- Seals a ventilated side door of an outdoor cabinet against rain. It sits on the door's flat inside and presses on a steel rim round the doorway.
- Datum: the middle of the rim.
- The rim is 2 mm thick and measures 236 x 1370 mm inside, with inner corners of 8 mm radius. With the door locked, its edge stands 7 mm from the door's sheet.
- Water that gets inside the rim collects on its lower run and must drain outward at the middle of that run.
- Room on the door: 130 mm from the datum towards the hinges, 134 mm towards the lock, 700 mm up and down. A filter pack fills the inside to 108 mm sideways and 670 mm up and down.
- The door is opened for service only.
- -25 to 45 °C, road salt.
- Two per cabinet, 1600 a year.

A rim 7 mm from the door calls for a soft ring that the rim can sink into. I use self-adhesive EPDM foam 10 mm thick; the locked door squeezes it by 3 mm, or 30%.

The ring is 12 mm wide and centred on the rim's 2 mm edge. That leaves 5 mm of foam on each side, so a door that hangs a few millimetres off still seals. Outside it measures 250 x 1384 mm and inside 226 x 1360 mm, which clears the filter pack by 5 mm at the sides. The corners follow the rim's, with radii of 15 mm outside and 3 mm inside.

It is laser cut in one piece, because butt joints at the corners would be four places to leak.

The bottom run has a gap of 15 mm in its middle. Through it drains the water that gathers on the rim's lower run.

The model, in FreeCAD:

```python
"""Vent gasket. The origin is the middle of the ring, on the door's sheet; y points down, so that the gap is at the bottom, and z points at the rim."""

import FreeCAD as App
import Part
from FreeCAD import Vector

T = 2  # thickness of the rim
VENT_OPENING = (236, 1350)
VENT_COLLAR, WEEP = (VENT_OPENING[0], VENT_OPENING[1] + 20), 15  # inside of the rim, which stands 10 clear of the doorway above and below; its lower run drains through a gap in the gasket
OPENING_R = 8
GASKET_W = 12
GASKET_T = 10


def slab(w, h, t, r=0, at=(0, 0)):
    box = Part.makeBox(w, h, t, Vector(at[0] - w / 2, at[1] - h / 2, 0))
    if r:
        upright = [e for e in box.Edges if abs(e.CenterOfMass.z - t / 2) < 0.001]
        box = box.makeFillet(r, upright)
    return box


def make_gasket(w, h, weep=0):
    gasket = slab(w + T + GASKET_W, h + T + GASKET_W, GASKET_T, OPENING_R + (T + GASKET_W) / 2)
    gasket = gasket.cut(slab(w + T - GASKET_W, h + T - GASKET_W, GASKET_T, OPENING_R + (T - GASKET_W) / 2))
    if weep:
        gasket = gasket.cut(slab(weep, 2 * GASKET_W, GASKET_T, at=(0, h / 2)))
    return gasket


result = make_gasket(*VENT_COLLAR, WEEP)
Part.show(result)
```
